Background: an RJ45 socket has eight spring wires, which must be held as one unit before the socket is fitted to its board. Datum: plug axis at the socket's front face; y up, z inward, in mm.

Requirements:
- Hold eight wires, 0.5 square, parallel to the axis, at a sideways pitch of 1.02. Odd pins lie at y 6.49, even pins at y 9.04.
- Fit from behind into a slot in the socket, 10.5 × 4.5, centred at y 7.76, from z 16 to the board at z 23.
- Lock in the slot's roof, where a springy tab has a window 2.6 wide, from z 18.4 to 20.6.
- Keep the wires in place while a plug bends their free ends, and insulate them from each other.
- UL 94 V-0.
- 600,000 a year.

Threading eight wires into a finished block 600,000 times a year is slow, and each would need its own grip. The block is therefore moulded round them, in PC V0, which insulates and shrinks little, so the pitch holds. The mould's parting steps from row to row to close round both heights of wire.

The body is 10.4 × 4.4 × 7 mm, 0.05 mm clear of the slot on each side, and drafted both ways from its middle plane. That thickness leaves about 0.68 mm of plastic outside each row.

A barb on top, 2.4 mm wide and 0.55 mm high, snaps into the tab's window. Its front is a 1.5 mm ramp that lifts the tab on the way in. Its back is square and stands 0.1 mm inside the window's rear edge, so the insert can't slip out again.

CAD program (CadQuery, mm):

```python
"""Contact insert. Moulded round the shanks of a jack's eight springs, with a barb that snaps into the housing"""

from math import cos, radians, sin, tan
import cadquery as cq

DRAFT = 0.6
PLATE_Z = 3
STANDOFF_L = 20
BOARD_Z = PLATE_Z + STANDOFF_L
PIN_PITCH = 1.02
INSERT_W = 10.4
INSERT_T = 4.4
INSERT_Z = 16
BARB_W = 2.4
BARB_L = 2
BARB_H = 0.55
BARB_Z = 20.5
WIRE = 0.5
HAIRPIN_Z = 2.3
LEG_ANGLE = 20
LEG_Y = 2.2
LEG_Z = 8
ODD_R, EVEN_R = 1.3, 2.8  # the rows stand so far apart that they cancel the legs' inductive crosstalk


def spaced(count, pitch):
    return [(i - (count - 1) / 2) * pitch for i in range(count)]


def leg_y(z):
    """The height of the middle of a jack spring's free leg."""
    return LEG_Y - (z - LEG_Z) * tan(radians(LEG_ANGLE))


def leg_start(radius):
    """The z at which a jack spring's hairpin ends in its free leg."""
    return HAIRPIN_Z + radius * (1 - sin(radians(LEG_ANGLE)))


ROWS = {radius: leg_y(leg_start(radius)) + radius * (1 + cos(radians(LEG_ANGLE))) for radius in (ODD_R, EVEN_R)}
INSERT_Y = sum(ROWS.values()) / 2
PINS = {n: (x, ROWS[ODD_R if n % 2 else EVEN_R]) for n, x in enumerate(spaced(8, PIN_PITCH)[::-1], 1)}

top_y = INSERT_Y + INSERT_T / 2
body = (
    cq.Workplane("XZ", origin=(0, INSERT_Y, 0))
    .center(0, (INSERT_Z + BOARD_Z) / 2)
    .rect(INSERT_W, BOARD_Z - INSERT_Z)
    .extrude(INSERT_T / 2, both=True, taper=DRAFT)
)
barb = (
    cq.Workplane("YZ")
    .polyline([(top_y, BARB_Z - BARB_L), (top_y + BARB_H, BARB_Z - BARB_L / 4), (top_y + BARB_H, BARB_Z), (top_y, BARB_Z)])
    .close()
    .extrude(BARB_W / 2, both=True)
)
wires = cq.Workplane("XY").pushPoints(list(PINS.values())).rect(WIRE, WIRE).extrude(BOARD_Z)

result = body.union(barb).cut(wires)
```
